A hydraulic bottle jack keeps its oil in a shell round its 75 mm cylinder, and this part is that shell. Heights are from the ground. Its foot presses on a packing whose squeezed top is at 34 mm, in a groove between 103.5 and 114.5 mm in diameter. Its top is clamped under a packing at 199.2 mm by a nut with an 87 mm flange and an 80 mm skirt that passes inside. The base fills the space up to 36 mm, with an 84 mm collar up to 44 mm. The shell must hold at least 530 cm³ below a snap-in filler plug, made for a 9 mm hole centred at 167 mm. Two studs for the carry handle are welded to its sides and carry the 12 kg jack. The oil is not under pressure; rain and knocks are usual. Yearly need: 50,000.

The shell sees clamping, knocks and the carrying load, but no pressure, so mild steel sheet is enough. DC01 presses well and takes the welded studs. I press it from 2.66 mm sheet, turn both ends and paint it.

At 112 mm outside, the wall stands in the middle of the foot groove. The annulus round the cylinder is 4,520 mm². From 36 mm up to the filler hole's lower edge at 162.5 mm that gives 572 cm³, less 9 for the collar: about 563 cm³.

The top closes in through a 28 mm shoulder radius, generous for pressing. Turning it off at 199.2 mm leaves a flat ring from 80.5 to 87.4 mm, which bears on the packing under the nut's flange. The 80.5 mm mouth clears the skirt by 0.25 mm a side. The mouth and the filler hole are cut after forming, so that pressing cannot distort them.

The model, in CadQuery:

```python
"""Reservoir."""

import cadquery as cq

GROOVE_Z = 32
SHEET = 2.66  # 12 gauge
TANK_D, TANK_SHOULDER_R, TANK_SHOULDER_Z, MOUTH_D = 112, 28, 176, 80.5
FOOT_PACKING_T, TOP_PACKING_T, SQUEEZED = 2.5, 1, 0.8  # free, and the share that is left with the top nut seated
FILLER_D = 9
FILLER_Z = 167
FLANGE_Z = 200
TANK_Z, TANK_TOP = GROOVE_Z + SQUEEZED * FOOT_PACKING_T, FLANGE_Z - SQUEEZED * TOP_PACKING_T


def tank_form(wall, foot):
    """The reservoir's outside, or its inside one wall further in, closed at the top."""
    radius = TANK_D / 2 - wall
    top = TANK_SHOULDER_Z + TANK_SHOULDER_R - wall
    return (
        cq.Workplane("XZ")
        .moveTo(0, foot)
        .lineTo(radius, foot)
        .lineTo(radius, TANK_SHOULDER_Z)
        .tangentArcPoint((TANK_D / 2 - TANK_SHOULDER_R, top), relative=False)
        .lineTo(0, top)
        .close()
        .revolve(360, (0, 0), (0, 1))
    )


above = cq.Workplane("XY", origin=(0, 0, TANK_TOP)).circle(TANK_D).extrude(TANK_SHOULDER_R)
mouth = cq.Workplane("XY").circle(MOUTH_D / 2).extrude(TANK_TOP)
filler = (
    cq.Workplane("XZ", origin=(0, TANK_D / 2, FILLER_Z))
    .circle(FILLER_D / 2)
    .extrude(2 * SHEET, both=True)
)

reservoir = (
    tank_form(0, TANK_Z)
    .cut(tank_form(SHEET, TANK_Z))
    .cut(above)
    .cut(mouth)
    .cut(filler)
)

result = reservoir
```
